The battery bay under a field robot needs a cover on each long side, which one person can take off from below.

1. Datum: the bay's outer side face, y = 0 with y inward, at the underside of its lower rail, z = 0, and at mid length.
2. The bay is 680 long. A deck lies over it with its underside at z = 270, and has slots of 35 x 2.5 at x = ±250, just outside the face.
3. The lower rail spans x = ±290 and is 50 wide. It has M5 threads from below at x = -220, 0 and 220, y = 25.
4. Beyond the rail, posts with open lower ends stand to x = ±340. Keep those ends free.
5. Two 20 mm square tubes, 676 long, will be welded along the outside at z = 77 and 195.
6. Mud, stones and rain.
7. 100 a year.

All screws should be reached from below, so two tabs hold the cover's top edge and a screwed flange its bottom. It is cut by laser from 1.5 mm 5052-H32, which bends and welds well, and has a single bend. The two welded tubes stiffen the face, so thicker sheet isn't needed.

The face covers the full 680 and ends 0.5 mm under the deck. The tabs are 30 wide and reach z = 278, which is 8 mm past the deck's underside. They go up into the slots as the flange comes up against the rail.

The flange turns in under the rail and is 42 wide, with three 6.6 mm holes at y = 25. It is 570 long, so it stops 5 mm short of the posts at each end and leaves their open ends free.

The part in build123d (millimetres):

```python
"""Bay side. Its inner face is y = 0, and its flange turns to +y under z = 0."""

from build123d import *

DECK_Z = 540
BAY_Z = 270
SHEET = 1.5
CLEAR = {3: 3.4, 4: 4.5, 5: 5.5, 6: 6.6, 8: 9}  # clearance holes
TUBE = 50
BAY_L = 680
BAY_SPAN = BAY_L - 2 * TUBE
DOOR_SCREW_X = (-220, 0, 220)
DOOR_TAB_X, DOOR_TAB_W, DOOR_FLANGE = (-250, 250), 30, 42


def folded(points, thickness):
    """Section of a sheet whose middle runs through the points, bent at an inside radius of its thickness."""
    with BuildLine() as middle:
        FilletPolyline(*points, radius=1.5 * thickness)
    with BuildSketch() as sketch:
        trace(middle.line, line_width=thickness)
    return sketch.sketch


height = DECK_Z - BAY_Z
with BuildPart() as part:
    extrude(Plane.YZ * folded([(-SHEET / 2, 2 * SHEET), (-SHEET / 2, -SHEET / 2), (DOOR_FLANGE, -SHEET / 2)], SHEET), amount=BAY_SPAN / 2 - 5, both=True)
    with BuildSketch(Plane.XZ):
        with Locations((0, SHEET)):
            Rectangle(BAY_L, height - SHEET - 0.5, align=(Align.CENTER, Align.MIN))
        with Locations([(x, height) for x in DOOR_TAB_X]):
            RectangleRounded(DOOR_TAB_W, 16, 3)
    extrude(amount=SHEET)
    with Locations([(x, TUBE / 2) for x in DOOR_SCREW_X]):
        Hole(CLEAR[6] / 2)

result = part.part
```
